- Carries one end of a measuring machine's crossbeam; one design should serve left and right.
- Datum: middle of the foot face; x across, y rearward from the front end of the shoe below, z up.
- Shoe: M8 screws at x ±24, y 112 and 317; 6 mm pins at x -24, y 137 and 292.
- Beam seat at z 404: M8 screws 20 mm inward, y 209 and 285; 6 mm pins at y 225 and 269. The right leg also takes a corner bracket on screws 20 mm outward.
- Bearing screws rise through the foot at y 30, 247 and 370, and must stay adjustable with spanners.
- Cables enter at x 38, y 246 to 296, and leave upward behind the beam, near y 370.
- Covers leave a width of 101 mm at the foot, 66 at the top. Their curved front leaves room from about y -26 at the foot and y 158 at the top.
- Load: under 460 N down, 124 N along y at the top. The right leg alone is guided, by bearings 48 mm below the foot face, and driven. So it also takes 62 N along x at the top, and a twist of about 50 N m about z. Low mass matters.
- 300 a year.

A hollow leg with cables inside suits casting, and 300 a year suits sand. A356 aluminium keeps it light. The walls are 5 mm, thinning to about 4 mm round the window, with 14 mm flanges at foot and top for the threads. A large window divides the leg into a front strut and a rear pillar.

The load is mild: 124 N at 404 mm, on bolt rows 205 mm apart, puts 122 N on each foot bolt. The right leg's top bolts bear more: 62 N at 452 mm above the guide bearings makes 28 N m, which on rows 40 mm apart, the beam's and the bracket's, puts 350 N on each. The twist adds about 290 N of shear to each. An M8 screw clamps with some 10 kN, so both are still small.

The width tapers from 98 to 63 mm, 1.5 mm inside the covers on each side. The top is drilled on both sides of the middle, so one casting fits either hand and takes the bracket.

The openings over the bearing screws also carry the core. Slots 56 x 10 mm across the foot admit open spanners at y 247 and 370; the front screw is reached down a 30 mm hole. The slots leave only 4 mm of the flange above them, which is the price of that access.

The part in FreeCAD (millimetres):

```python
"""Leg. x is the brief's. y counts from 408 mm before the shoe's front end, and z from 913 mm below the foot face: take off 408 and 913 for the brief's y and z."""

import math
import FreeCAD as App
import Part
from FreeCAD import Vector

SHOE_PADS = (438, 778)
SOLE_PAD = 655
LEG_BOLTS, LEG_PINS = [(x, y) for x in (-24, 24) for y in (520, 725)], [(-24, 545), (-24, 700)]
CABLE_SLOT = (38, 654, 704, 11)
LEG_HALF, LEG_HALF_Z, LEG_TAPER = 55, 870, 2.5
LEG_FOOT = 913
LEG_TOP = 1317
LEFT_SKIRT = 856
HEEL_Y, HEEL_LEAN = 830, 2.5
SHELL = 2.5
SHELL_GAP = 1.5
LEG_WALL, LEG_FLANGE, LEG_EYE, LEG_THROAT, LEG_THROAT_Y, STRUT_HOLE_TOP = 5, 14, 30, 44, SHOE_PADS[1], 1200
SPANNER_WAY = (56, 10)  # slots across the foot, under the shells: two open spanners set and lock a lift pad's screw through them
LEG_FRONT = [(380, 830), (379, 900), (382, 968), (396, 1040), (428, 1120), (482, 1212), (524, 1273), (562, 1316), (602, 1343), (655, 1361), (725, 1372), (800, 1376), (832, 1376)]
WINDOW = [(560, 996), (524, 988), (490, 1005), (467, 1044), (474, 1091), (507, 1164), (558, 1241), (585, 1261), (606, 1260), (621, 1232), (621, 1165), (607, 1095), (594, 1052), (579, 1018)]
SCOOP = [(600, 951), (544, 965), (482, 998), (458, 1043), (466, 1093), (500, 1168), (552, 1248), (599, 1283), (660, 1296), (712, 1262), (728, 1170), (722, 1070), (695, 992), (652, 958)]
BEAM_Y = 655
BEAM_BOLT_IN, BEAM_BOLTS, BEAM_PINS = 20, (-38, 38), (-22, 22)
PITCHES = {2: 0.4, 3: 0.5, 4: 0.7, 5: 0.8, 6: 1, 8: 1.25, 10: 1.5, 12: 1.75, 16: 2}
DOWEL_D, DOWEL_L, LEAD_IN = 6, 14, 0.4  # each reamed hole has this chamfer
PIN_SLOT = (10, DOWEL_D + 0.02)  # of the dowels in a row, one stands in a round hole and the others in slots, so that their distance may vary
X, Z = Vector(1, 0, 0), Vector(0, 0, 1)
BOTH = (-1, 1)


def slab(x0, x1, y0, y1, z0, z1):
    return Part.makeBox(x1 - x0, y1 - y0, z1 - z0, Vector(x0, y0, z0))


def both_halves(half):
    return half.fuse(half.mirror(Vector(0, 0, 0), X)).removeSplitter()


def drill(part, spots, way, d, depth, blind=False, pitch=0, ream=False, run_out=1.0):
    """Holes from these spots inward. A blind one ends in the drill's point, under a thread after 3.5 pitches of core hole."""
    core = round(d - pitch + 0.001, 1) if pitch else round(d - 0.2, 1) if ream else d
    beyond = 3.5 * pitch + run_out * ream
    tools = []
    for spot in spots:
        at = Vector(*spot)
        tools.append(Part.makeCylinder(d / 2, depth, at, way))
        if ream:
            tools.append(Part.makeCone(d / 2 + LEAD_IN, d / 2, LEAD_IN, at, way))
        if blind:
            tools.append(Part.makeCylinder(core / 2, beyond, at + way * depth, way))
            tools.append(Part.makeCone(core / 2, 0, 0.3 * core, at + way * (depth + beyond), way))
    return part.cut(tools)


def tap(part, spots, way, d, depth, blind=True):
    return drill(part, spots, way, d, depth, blind, PITCHES[d])


PIN_DEPTH = DOWEL_L / 2 + 1


def pin_slot(x, y):
    """A slot along y for a dowel."""
    length, width = PIN_SLOT
    r, h = width / 2, (length - width) / 2
    at = lambda u, v: Vector(x + u, y + v, LEG_FOOT)
    wire = Part.Wire([
        Part.LineSegment(at(r, -h), at(r, h)).toShape(),
        Part.Arc(at(r, h), at(0, h + r), at(-r, h)).toShape(),
        Part.LineSegment(at(-r, h), at(-r, -h)).toShape(),
        Part.Arc(at(-r, -h), at(0, -h - r), at(r, -h)).toShape(),
    ])
    return Part.Face(wire).extrude(Z * PIN_DEPTH)


def leg_half(z, under=0):
    """Half the leg's thickness at a height, so far under the shell's face."""
    return LEG_HALF - (z - LEG_HALF_Z) * math.tan(math.radians(LEG_TAPER)) - under


def heel(z):
    return HEEL_Y + (z - LEFT_SKIRT) * math.tan(math.radians(HEEL_LEAN))


def inset(points, by, closed=False):
    """A curve's points, moved to the right of its way."""
    curve = Part.BSplineCurve()
    curve.interpolate(Points=[Vector(p[0], p[1], 0) for p in points], PeriodicFlag=closed)
    edge = curve.toShape()
    ways = [edge.tangentAt(u) for u in curve.getKnots()[:len(points)]]
    return [(p[0] + by * w.y, p[1] - by * w.x) for p, w in zip(points, ways)]


def steps(points):
    lengths = [0.0]
    for a, b in zip(points, points[1:]):
        lengths.append(lengths[-1] + math.dist(a, b))
    return lengths


def leg_section(share, front, rear, under, corner):
    """The leg's side outline, drawn in at front and rear, at a share of the way from the seam to the side face."""
    at = lambda y, z: Vector(share * leg_half(z, under), y, z)
    line = inset(LEG_FRONT, front)
    line[0], top = (line[0][0], LEG_FRONT[0][1]), line[-1][1]
    back, round_in = heel(top - corner) - rear, corner * (1 - math.sqrt(0.5))
    line[-1] = (back - corner, top)
    spots = [at(*p) for p in line]
    turn, foot = at(back, top - corner), at(heel(line[0][1]) - rear, line[0][1])
    curve = Part.BSplineCurve()
    curve.interpolate(Points=spots, Parameters=steps(LEG_FRONT))
    return Part.Wire([
        curve.toShape(),
        Part.Arc(spots[-1], at(back - round_in, top - round_in), turn).toShape(),
        Part.LineSegment(turn, foot).toShape(),
        Part.LineSegment(foot, spots[0]).toShape(),
    ])


def scoop(under):
    """The hollow from the window's edge out to the side face."""
    rim, edge = inset(SCOOP, -under / 4, True), inset(WINDOW, -under, True)
    rows, deep = [(0, 0), (0.3, 0.09), (0.58, 0.25), (0.8, 0.47), (0.93, 0.7), (1.01, 1)], SHELL + SHELL_GAP + under
    loops = []
    for s, k in rows:
        loop = [(y + (v - y) * k, z + (w - z) * k) for (y, z), (v, w) in zip(edge, rim)]
        curve = Part.BSplineCurve()
        curve.interpolate(Points=[Vector(s * leg_half(z, deep), y, z) for y, z in loop], PeriodicFlag=True, Parameters=steps(SCOOP + SCOOP[:1]))
        loops.append(Part.Wire([curve.toShape()]))
    return Part.makeLoft(loops, True, False, False, 8)


def leg_body(under):
    """Half the casting as a solid, or the room so far within it."""
    deep = SHELL + SHELL_GAP + under
    sections = [leg_section(0, 14 + under, 7 + under, deep, 10), leg_section(1, 19 + under, 9 + under, deep, 10)]
    return Part.makeLoft(sections, True, True).cut(scoop(under))


def leg_room():
    """The cored hollow in foot, strut, pillar and head"""
    low, high = LEG_FOOT + LEG_FLANGE, LEG_TOP - LEG_FLANGE
    return both_halves(leg_body(LEG_WALL).common(slab(0, 80, 300, 900, low, high)))


def leg_openings(past):
    """Over each lift pad's screw the casting is open from the foot upward: at the front out through the strut's sloping face, at the other two through the top. These openings carry the core, and the rear one passes the cables"""
    eye, throat = (LEG_FOOT - past, LEG_FOOT + LEG_FLANGE + 4), (LEG_TOP - LEG_FLANGE - 4, LEG_TOP + past)
    spans = [(SHOE_PADS[0], LEG_EYE, eye[0], STRUT_HOLE_TOP)] + [(y, *size) for y, d in ((SOLE_PAD, LEG_EYE), (LEG_THROAT_Y, LEG_THROAT)) for size in ((LEG_EYE, *eye), (d, *throat))]
    return [Part.makeCylinder(d / 2, high - low, Vector(0, y, low)) for y, d, low, high in spans]


def cable_slot():
    x, y0, y1, w = CABLE_SLOT
    slot = slab(x - w / 2, x + w / 2, y0, y1, LEG_FOOT, LEG_FOOT + LEG_FLANGE + 1)
    return slot.makeFillet(w / 2 - 0.1, [e for e in slot.Edges if e.BoundBox.ZLength > LEG_FLANGE])


def make_leg():
    """One casting serves both sides: its top is drilled for the beam on either hand."""
    leg = both_halves(leg_body(0).common(slab(-1, 80, 300, 900, LEG_FOOT, LEG_TOP)))
    leg = leg.cut(leg_room())
    leg = leg.cut(leg_openings(1))
    leg = leg.cut(cable_slot())
    for y in (SOLE_PAD, LEG_THROAT_Y):
        leg = leg.cut(slab(-80, 80, y - SPANNER_WAY[0] / 2, y + SPANNER_WAY[0] / 2, LEG_FOOT, LEG_FOOT + SPANNER_WAY[1]))
    leg = leg.cut(pin_slot(*LEG_PINS[1]))
    leg = tap(leg, [(*at, LEG_FOOT) for at in LEG_BOLTS], Z, 8, LEG_FLANGE, blind=False)
    leg = drill(leg, [(*LEG_PINS[0], LEG_FOOT)], Z, DOWEL_D, PIN_DEPTH, blind=True, ream=True)
    leg = tap(leg, [(s * BEAM_BOLT_IN, BEAM_Y + y, LEG_TOP) for s in BOTH for y in BEAM_BOLTS], Z * -1, 8, 18)
    leg = drill(leg, [(s * BEAM_BOLT_IN, BEAM_Y + y, LEG_TOP) for s in BOTH for y in BEAM_PINS], Z * -1, 6, 8, blind=True, ream=True)
    return leg


result = make_leg()
Part.show(result)
```
